A welding positioner's tilting head is a steel box section, 120 mm wide and 80 mm high with 10 mm outer corners. Each end needs a piece that closes the section and carries a pivot journal.

The tilt axis is the datum: the section reaches 50 mm above it and 30 mm below. The journal has a spigot 19.97 mm in diameter and 9 mm long on that axis, to be welded from behind. At one end, a toothed sector is held by two M8 screws, which reach 8 mm past its face at (−33.8, −12.3) and (29.1, −21.2) mm, across and up. At the other end, a stop bar is welded along the lower edge. The sector passes on 82 N m in use and 300 N m if wound hard into the stop. The yearly need is 600, and one drawing should serve both ends.

The outline copies the box section, 120 × 80 mm with 10 mm corners, so the plate's edge lines up with the tube for welding. Laser-cut S235 plate suits this and welds readily.

Thickness is 10 mm. The 9 mm spigot then sits fully in the bore and leaves a 1 mm recess behind for its weld. The bore is reamed to 20 mm after cutting, since it sets the journal's position.

Two M8 threads take the sector's screws at 36 mm radius. At 300 N m each screw carries 300 / (2 × 0.036) = 4.2 kN. Over 8 mm of engaged thread that is 4,200 / (8 × 8) = 66 MPa of bearing pressure, which S235 takes.

Both ends get the same plate. The threads go unused at the end without a sector, which costs less than keeping two different parts.

The part in CadQuery (millimetres):

```python
"""End plate."""

import math
import cadquery as cq

TRUNNION_SPIGOT = 20
SECTOR_TURN = -8
SECTOR_SCREW_R, SECTOR_SCREW_ANGLE = 36, 62
BEAM_W = 120
BEAM_TOP = 50
BEAM_BOTTOM = -30
BEAM_R = 10
END_T = 10


def polar(r, angle):
    return r * math.cos(math.radians(angle)), r * math.sin(math.radians(angle))


END_HOLES = [polar(SECTOR_SCREW_R, SECTOR_TURN - 90 + a) for a in (-SECTOR_SCREW_ANGLE, SECTOR_SCREW_ANGLE)]

result = (
    cq.Workplane("XY")
    .center(0, (BEAM_BOTTOM + BEAM_TOP) / 2)
    .rect(BEAM_W, BEAM_TOP - BEAM_BOTTOM)
    .extrude(END_T)
    .edges("|Z")
    .fillet(BEAM_R)
    .faces(">Z")
    .workplane(origin=(0, 0, END_T))
    .hole(TRUNNION_SPIGOT)
    .pushPoints(END_HOLES)
    .hole(2 * 4)
)
```
